The front wall of a winding machine's welded headstock holds the spindle's front bearing. Its datum is the middle of the base plate's top. Side sheets meet the wall along two leaning lines, from 580 mm either side at the base to 475 mm at the top, 1,444 mm up. A lid lies on top, held by M6 screws at −380, 0 and +380 mm. The bearing sits in a steel boss, 280 mm across and 22 mm thick, centred 950 mm up; it is bored after all welding. It presses down with 4.1 kN, and the far support pushes the spindle square to the wall. A buttress 200 mm wide props it in front, up to 750 mm. Two cable glands M20 × 1.5, with threads 9 mm long, enter 380 mm to the left, at 970 and 1,020 mm. Six a year.

The outline is given by base, sides and lid, so my choices are thickness and how things attach. At six a year I cut the wall from S235 plate by laser; it welds to base, sides and boss without preparation.

The weight is no problem: 4.1 kN over 280 × 15 mm is 1 MPa. The push square to the wall calls for bending stiffness, and the threads need depth, so I take 15 mm. The three lid holes are tapped 14 mm deep into the top edge and keep 4.5 mm of steel on either side. The gland holes are tapped straight through the plate, which is thicker than their 9 mm threads, so no nut is needed inside.

A hole of 280.2 mm for the boss would be too tight: it would leave 0.1 mm all round, while a laser can miss by several tenths on a hole this size in 15 mm plate. So the hole is 281 mm; the welds bridge the gap of 0.5 mm. It only has to let the boss in, since its bore is machined after welding and corrects the position. Holes are tapped after welding too, so that spatter and distortion don't spoil the threads.

The model, in CadQuery:

```python
"""Headstock front, drawn lying flat: y runs up the wall from the base plate's top, so BACK points up here, and z runs through the wall to its front face.

SPINDLE_Z and the heights in PENDANT_PORTS count from the floor, which lies STOCK_Z below the base plate's top.
"""

import cadquery as cq

SPINDLE_Z = 1080
BACK = (0, 1, 0)


def mirrored(points):
    """A whole outline from its right half."""
    return [*points, *[(-u, v) for u, v in reversed(points)]]


GLAND_D = 20  # M20 x 1.5, EN 62444
EDGE_TAP = 14
SKID = (80, 120, 5)
BASE_T = 10
STOCK_Z = SKID[1] + BASE_T
STOCK_H = 1444
STOCK_FOOT = 580
STOCK_CROWN = 475
FACE_T = 15
LID_SCREWS = (-380, 0, 380)
PENDANT_PORTS = [(-380, 1150), (-380, 1100)]
BOSS = (280, 22)
BOSS_GAP = 0.5  # all round the boss, for what the laser misses; the welds bridge it
STOCK_OUTLINE = mirrored([(STOCK_FOOT, 0), (STOCK_CROWN, STOCK_H)])
SPINDLE_AT = (0, SPINDLE_Z - STOCK_Z)


def stock_wall(thickness):
    """A cross wall of the headstock, tapped for the lid."""
    top = cq.Plane(origin=(0, STOCK_H, thickness / 2), xDir=(1, 0, 0), normal=BACK)
    return (
        cq.Workplane("XY")
        .polyline(STOCK_OUTLINE)
        .close()
        .extrude(thickness)
        .copyWorkplane(cq.Workplane(top))
        .pushPoints([(u, 0) for u in LID_SCREWS])
        .hole(6, EDGE_TAP)
    )


def bearing_wall():
    return (
        stock_wall(FACE_T)
        .faces(">Z")
        .workplane(origin=(0, 0, FACE_T))
        .pushPoints([SPINDLE_AT])
        .hole(BOSS[0] + 2 * BOSS_GAP)
    )


front = (
    bearing_wall()
    .faces(">Z")
    .workplane(origin=(0, 0, FACE_T))
    .pushPoints([(x, z - STOCK_Z) for x, z in PENDANT_PORTS])
    .hole(GLAND_D)
)

result = front
```
